- Closes the battery bay in a small robot's back, and keeps the pack in when the robot falls.
- Datum: midway between two M3 threaded posts, 91 mm apart, on the plane of their ends. The pack's rear face, 76 x 44 mm, lies in this plane; foam at the pack's front end pushes it outward.
- The pack's lead and plug rise in the middle, to about 46 mm above the datum, and must be covered too.
- The opening in the shell is 110 mm wide up to 26.75 mm above the datum. From there a slot 50 mm wide goes on up to 56.25 mm. The bay's floor is 25.75 mm below.
- The flat of the shell's back is 11 mm behind the datum plane, and nothing should reach past that level.
- Opened at the trackside by hand, without tools, many times a day. 100 a year.

A hundred doors a year don't justify a mould, and the outline is odd, so the door is sintered from PA12 powder.

It is a flat plate, 108 x 51.5 mm and 2.5 mm thick, that lies on the posts and directly against the pack. That keeps the foam squeezed without any latch. A tongue 48 mm wide continues upward, 29.5 mm past the plate's top edge, and covers the lead and plug. Door and tongue leave 1 mm to the shell on each side, which suits printed parts. The outer corners are rounded to 5 mm.

Two M3 thumb screws go through plain holes into the posts. Their heads end 10 mm from the datum plane, 1 mm short of the level of the shell's flat back, so a fall flat on the back doesn't land on them. Three ribs, 44 mm long and 1 mm high, give the fingers a grip in the middle.

The model, in build123d:

```python
"""Battery door. Two thumb screws hold it; its tongue covers the pack's lead and plug."""

from collections import namedtuple
from types import SimpleNamespace
from build123d import *

LEG = SimpleNamespace(
    name="Leg", side=54, corner=7, length=54.5,
    bearing=(35, 44, 5), race=38.6, planet=24, face=5,                        # output bearing; teeth of a planet, width of the second stage
    stator=40, rotor=45, motor_bore=46.5, cover_bore=44, lobes=(9, 20.8, 11.8),      # motor, and the lightening bores round it
    bolt=3, tie=20, tie_length=45, end_holes=(23, 13), side_pitch=15, side_depths=(12, 39), side_thread=6, end_thread=6.5,
    flange_bolt=4, bolt_circle=27, pilot=14, output_pin=18, planet_pin=6.5,
    carrier=3, key_radius=22.5,                                               # first carrier's thickness; place of the ring gear's keys
    dowel=(3, 8), dowel_out=2.8, edge_dowels=16, side_dowels=19,              # in the edges of base plates, and in the mounting face
    plate=6, base=7, width=44, cheek=3, hub=2.5, edge_pitch=8, edge_screw=8, idler=(10, 19, 5), yoke=40, fork=46.5,
    shell_holes=(11, -20), rated=6.5, peak=20, speed=360)
ARM = SimpleNamespace(
    name="Arm", side=44, corner=5, length=47,
    bearing=(30, 37, 4), race=32.7, planet=21, face=3.5,                      # output bearing; teeth of a planet, width of the second stage
    stator=32, rotor=37, motor_bore=38.5, cover_bore=36, lobes=(6.6, 17.2, 10.2),    # motor, and the lightening bores round it
    bolt=2.5, tie=17, tie_length=40, end_holes=(18.5, 11), side_pitch=12, side_depths=(11, 32), side_thread=4.8, end_thread=6.5,
    flange_bolt=3, bolt_circle=22, pilot=12, output_pin=16, planet_pin=5.5,
    carrier=2, key_radius=19.2,                                               # first carrier's thickness; place of the ring gear's keys
    dowel=(2.5, 6), dowel_out=2, edge_dowels=13.5, side_dowels=17,            # in the edges of base plates, and in the mounting face
    plate=5, base=5, width=36, cheek=2.5, hub=2, edge_pitch=6, edge_screw=6, idler=(10, 15, 4), yoke=32, fork=29,
    shell_holes=(10.5, -26), rated=2.8, peak=8, speed=540)
NECK = SimpleNamespace(
    name="Neck", side=36, corner=4, length=40, bolt=2.5, end_holes=(14, 8), side_pitch=10, side_depths=(10, 31.5), side_thread=5, end_thread=6,
    flange_bolt=2.5, bolt_circle=18, pilot=9, plate=5, base=5, width=26, edge_pitch=7, edge_screw=6, idler=(10, 15, 4), fork=28,
    rated=1, peak=2.2, speed=300)
PROUD = 1.5
LIP = 1.5
SPIGOT = 1.8
PRESS = 0.03
LEAD_IN = 0.4
REAMER_ROOM = 0.6
COVER = 10
GROOVE_DEPTH = 1.5
ROTOR_DISC = 1.8
RING_MAGNET = (10, 16, 2)
ROD_MAGNET = (4, 1)
MAGNET_GAP = 1.5
MODULE = 0.6
SUN = 12
FIRST_FACE = 3.5
WASHER = 0.2
END_FLOAT = 0.1
for m in (LEG, ARM, NECK):
    m.half = (m.length + PROUD) / 2                     # from the middle of the housing to the flange's face, or to the idler bearing
for m in (LEG, ARM):
    m.bearing_end = PROUD + LIP + m.bearing[2]
    m.ring = SUN + 2 * m.planet                         # teeth
    m.stage = 1 + m.ring / SUN                          # 6 and 5.5, so 36:1 in the legs and 30.25:1 in the arms
    m.orbit = MODULE * (SUN + m.planet) / 2
    m.flange_end = m.bearing_end + 2.2
    m.bore = m.bearing[1] - PRESS                       # of the gear housing: N7 for the bearing
    m.carrier_at = m.flange_end + m.face + 2 * (WASHER + END_FLOAT)
    m.pin_end = m.carrier_at - WASHER - END_FLOAT
    m.pin_height = m.output_pin - m.pin_end             # the planets' pins stand out of the flange as dowels
    m.ring_end = m.carrier_at + m.carrier + FIRST_FACE + WASHER + 2 * END_FLOAT
    m.gear_end = m.ring_end + SPIGOT
    m.motor_end = m.length - COVER
    m.groove = m.motor_bore / 2 + GROOVE_DEPTH          # how far the lead grooves reach from the axis
    m.disc_end = m.motor_end - MAGNET_GAP - RING_MAGNET[2]
    m.rod_end = m.motor_end - MAGNET_GAP - ROD_MAGNET[1]
    m.hub_end = m.disc_end - ROTOR_DISC - 1
    m.stator_span = (m.gear_end + 1, m.hub_end + 0.5)
    m.yaw = m.yoke + m.base + m.length                  # from the roll axis to the yaw flange
    m.link = m.yaw + m.base + m.fork                    # thigh 155, upper arm 118
PELVIS_PLATE = 7
PELVIS_TOP = LEG.side / 2 + PELVIS_PLATE
SHELF = 6
SLOT_PLAY = 1                                           # one dowel of each pair stands in a slot, which is so much longer than wide
BATTERY = (76, 84, 44)
TRAY_WALL = 2.5
DOOR_SCREWS = 45.5
RAIL_HIGH = 2
TRAY_PLAY = 0.5
DOOR_WIDE = 108
DOOR_TONGUE = (48, 121)
PITCH = {2: 0.4, 2.5: 0.45, 3: 0.5, 4: 0.7, 6: 1}
CLEARANCE = {2: 2.4, 2.2: 2.6, 2.5: 2.9, 2.9: 3.3, 3: 3.4, 4: 4.5}
COUNTERBORE = {2.5: 5, 2.9: 6, 3: 6, 4: 8}
DOWN = (0, 0, -1)
Boring = namedtuple("Boring", "kind at way d depth through head sink screw dowel pointed", defaults=(False, 0, 0, None, None, False))


def slot_cutter(hole):
    """A slot with its lead-in."""
    flank, ends = [(hole.d / 2 + LEAD_IN, 0), (hole.d / 2, LEAD_IN), (hole.d / 2, hole.depth)], [(s * SLOT_PLAY / 2, 0) for s in (-1, 1)]
    with BuildPart() as cutter:
        extrude(shape_of([*flank, *((-r, z) for r, z in flank[::-1])], Plane.YZ), SLOT_PLAY / 2, both=True)
        with Locations(*ends):
            add(turned([(0, 0), *flank, (0, hole.depth)]))
    return Pos(*hole.at) * cutter.part


def is_blind_reamed(hole):
    return hole.kind == "seat" and hole.d < 8 and not hole.through


def screwed(style, size, length, points, way, thickness, sink=None):
    """Clearance holes for screws. Cap heads are sunk flush unless sink says otherwise."""
    sink = (size + 0.2 if style == "Cap" else 0) if sink is None else sink
    return [Boring("plain", p, way, CLEARANCE[size], thickness, True, COUNTERBORE[size] if sink else 0, sink, (style, size, length)) for p in points]


def countersink(hole):
    """The diameter of the 90 degree cone at a hole's mouth, if it has one."""
    if hole.kind == "seat":
        return hole.d + 2 * LEAD_IN
    return 2.24 * hole.screw[1] if hole.screw and hole.screw[0] == "Countersunk" else 0


def drill(holes):
    """Cuts the holes out of the part that is being built."""
    cutters = []
    for h in holes:
        along = Plane(h.at, z_dir=h.way)
        if h.kind == "slot":
            cutters.append(slot_cutter(h))
        elif h.pointed:
            cutters.append(along * turned([(0, -1), (h.d / 2, -1), (h.d / 2, h.depth), (0, h.depth + 0.3 * h.d)]))
        else:
            cutters.append(Solid.make_cylinder(h.d / 2, h.depth, along))
        if h.kind == "tapped" and not h.through:
            cutters.append(Solid.make_cylinder((h.d - PITCH[h.d]) / 2, 2 * PITCH[h.d], along.offset(h.depth)))
        if is_blind_reamed(h):
            cutters.append(Solid.make_cylinder(round(h.d - 0.2, 1) / 2, REAMER_ROOM, along.offset(h.depth)))
        if h.sink:
            cutters.append(Solid.make_cylinder(h.head / 2, h.sink, along))
        if cone := countersink(h):
            cutters.append(Solid.make_cone(cone / 2, h.d / 2, (cone - h.d) / 2, along))
    add(cutters, mode=Mode.SUBTRACT)


def level(z):
    return Plane.XY.offset(z)


def pads(width, height, radius, plane, points=((0, 0),)):
    """Rectangles with round corners."""
    with BuildSketch(plane) as outline:
        with Locations(*points):
            RectangleRounded(width, height, radius) if radius else Rectangle(width, height)
    return outline.sketch


def shape_of(points, plane, radius=0):
    with BuildSketch(plane) as outline:
        with BuildLine():
            Polyline(*points, close=True)
        make_face()
        if radius:
            fillet(outline.vertices(), radius)
    return outline.sketch


def turned(profile):
    """A round part from its (radius, z) outline."""
    with BuildPart() as part:
        revolve(shape_of(profile, Plane.XZ), Axis.Z)
    return part.part


TRAY_Z = PELVIS_TOP + SHELF
TRAY_HIGH = BATTERY[2] + RAIL_HIGH + 2 * TRAY_WALL + TRAY_PLAY


def battery_door_holes():
    return screwed("Thumb", 3, 6, [(s * DOOR_SCREWS, 0, TRAY_WALL) for s in (-1, 1)], DOWN, TRAY_WALL)


wide, top = DOOR_TONGUE
high = top - TRAY_Z - TRAY_HIGH / 2
with BuildPart() as door:
    extrude(pads(DOOR_WIDE, TRAY_HIGH, 5, Plane.XY), TRAY_WALL)
    extrude(pads(wide, high, 5, Plane.XY, [(0, high / 2)]), TRAY_WALL)
    extrude(pads(44, 2, 0.9, level(TRAY_WALL), [(0, y) for y in (-6, 0, 6)]), 1)
    drill(battery_door_holes())

result = door.part
```
